- Shows the ratings and serial number of a high-voltage vacuum switch for its whole life.
- Surface: a glazed ceramic cylinder, 60 mm across and 66 mm long, with a live metal cup at each end.
- Datum: the cylinder's upper end. Stay at least 3 mm below it and in the upper half.
- Print area needed: 75 x 14 mm.
- It must not conduct, and must not lift at its ends.
- Dry indoor air, warm surface, occasional wiping.
- 20,000 a year.

Since the label lies on the insulating surface between two live ends, a metal plate or foil is out. Polyester film insulates, takes print and stands a warm surface better than paper.

It is die cut from adhesive film, 80 x 15.5 mm, which leaves a narrow margin round the print. On a 60 mm cylinder that length wraps about 153 degrees, so the two ends stay well apart and never overlap.

The film is 0.1 mm thick. It bends easily to the 30 mm radius, with little spring to peel the ends away. The corners have a 1 mm radius, because a square corner is where a label starts to lift. Placed 4 mm below the upper end, it stays clear of the metal and within the upper half.

CAD program (CadQuery, mm):

```python
"""Label. Its lower edge is at z = 0, which lies 19.5 mm below the ceramic cylinder's upper end; the cylinder's axis is Z."""

import math
import cadquery as cq

CERAMIC_D = 60
LABEL_L, LABEL_W, LABEL_T, LABEL_R = 80, 15.5, 0.1, 1


def wrapped_strip(diameter, length, width, thickness):
    """Lies round a cylinder, its middle on +x."""
    angle = math.degrees(length / ((diameter + thickness) / 2))
    return (
        cq.Workplane("XZ")
        .moveTo(diameter / 2, 0)
        .rect(thickness, width, centered=False)
        .revolve(angle, (0, 0), (0, 1))
        .rotate((0, 0, 0), (0, 0, 1), -angle / 2)
    )


label = (
    wrapped_strip(CERAMIC_D, LABEL_L, LABEL_W, LABEL_T)
    .edges()
    .filter(lambda e: e.Length() < 2 * LABEL_T)
    .fillet(LABEL_R)
)

result = label
```
